Please design a ring that sets the distance between fixed vane rows in a turbomolecular pump. Each pump takes three, so plan for 4,500 a year.

Zero is the top of the vane row on which the ring rests. That row is two loose halves of 0.5 mm sheet, 134.6 mm across, which the ring must keep together. Under the sheet stands a 134.8 mm spigot, 2 mm high, on a wider shoulder. The next row, or the housing's flat shoulder, bears on the ring at 9.5 mm. A further ring may follow, with a 135 mm recess that reaches down to 8 mm.

The ring drops into a 138 mm bore in a 6061 aluminium housing, whose screws clamp the whole stack. Inside it, blades 128 mm across turn at 60,000 rpm. The inlet end may be baked at 100 °C, and all surfaces see high vacuum.

This ring does three jobs: it spaces the rows, centres them and gathers the loose halves. It is turned from 6061-T6, the housing's own alloy, so stack and housing expand alike in a bake and the clamping holds.

The distance between its bearing faces is 9.5 mm. A lip reaches 2 mm further down, with a 135 mm bore that leaves the halves 0.2 mm of play on the radius. It passes the 0.5 mm sheet and overlaps the spigot below by 1.5 mm. It stops 0.5 mm above the shoulder there, so the clamping force goes through the sheet and not the lip.

The top carries the same 134.8 x 2 mm spigot for the next ring.

Outside, 137.92 mm gives a sliding fit that centres the ring in the housing. Inside, 129.6 mm keeps 0.8 mm from the blade tips and still supports 2.5 mm of the sheet's rim.

The model, in OpenSCAD:

```openscad
// Low spacer.

$fn = 360;

BORE_R = 69;
SLIP = 0.04;

// Lower stage
height = 4;
slot = 6;

SPACER_R = 64.8;
SPACER_STEP = 67.5;
SPACER_LIP = 2;
SHEET = 0.5;

// The ring bears on a stator at z = 0; its lip goes over the halves and the ring below.
module spacer_profile() {
    top = slot + height - SHEET;
    polygon([
        // outside
        [BORE_R - SLIP, -SPACER_LIP],
        [BORE_R - SLIP, top - SPACER_LIP],
        [SPACER_STEP - 0.1, top - SPACER_LIP],
        [SPACER_STEP - 0.1, top],
        // inside
        [SPACER_R, top],
        [SPACER_R, 0],
        [SPACER_STEP, 0],
        [SPACER_STEP, -SPACER_LIP]
    ]);
}

module spacer() {
    rotate_extrude() spacer_profile();
}

spacer();
```
